Six of these hold up each heavy welding table, 1,200 a year, between a flange whose underside is 756 mm above the floor and a foot plate whose upper face is at 57 mm. The foot plate is 58 mm square, 59 mm over its centring pips, and enters the leg's lower end by 5 mm. A leg can see 9.7 kN straight down, and 83 N sideways at the foot when someone pushes the table. Near the floor, a horizontal brace with an end plate 63.5 mm wide is bolted against one face by two M10 bolts, on the leg's centreline at 104.9 and 199.9 mm above the floor. Each bolt clamps with 20 kN through a steel sleeve of 17.2 mm outside diameter, which crosses the leg. Indoors, with spatter and some damp.

Stock square tube of 63.5 mm with a 2.1 mm wall meets all of this with a saw cut and drilled holes. Its 59.3 mm bore takes the foot plate, and its face matches the brace's end plate. The length is 704 mm, from 52 mm above the floor to the flange.

Load hardly tests it. At the bolt holes about 435 mm² of S235 remains, so 9.7 kN gives 22 N/mm². Elastic buckling as a free-standing post would need well over 250 kN, so yield comes first. The sideways push adds about 6 N/mm² at the flange.

Bolt clamp is the real risk, as 20 kN would pull the thin walls together. The two holes are therefore 17.5 mm, in line through both walls, so that the sleeves pass right through and take the clamp. They sit 52.9 and 147.9 mm from the lower end.

The model, in build123d:

```python
"""Leg. Its lower end is at z = 0, 52 mm above the floor; the stretcher, the brief's brace, lies toward +y."""

from build123d import *

IN = 25.4
HEIGHT = 36 * IN
BOX_DEPTH = 6 * IN
TUBE, WALL, TUBE_R = 2.5 * IN, 2.1, 3  # square tube
HEAD_T = 6
LEG_Z = 52
STRETCHER_Z = 6 * IN
BOLT_SPAN = 95
SLEEVE_HOLE = 17.5
BOX_Z = HEIGHT - BOX_DEPTH
LEG_L = BOX_Z - HEAD_T - LEG_Z
LEG_HOLES = [STRETCHER_Z - LEG_Z + side * BOLT_SPAN / 2 for side in (-1, 1)]


def square_tube(start, length):
    with BuildPart() as tube:
        with BuildSketch(start):
            RectangleRounded(TUBE, TUBE, TUBE_R)
            RectangleRounded(TUBE - 2 * WALL, TUBE - 2 * WALL, TUBE_R - WALL, mode=Mode.SUBTRACT)
        extrude(amount=length)
    return tube.part


with BuildPart() as leg:
    add(square_tube(Plane.XY, LEG_L))
    with Locations(*[Location((0, TUBE / 2, z), (-90, 0, 0)) for z in LEG_HOLES]):
        Hole(SLEEVE_HOLE / 2)

result = leg.part
```
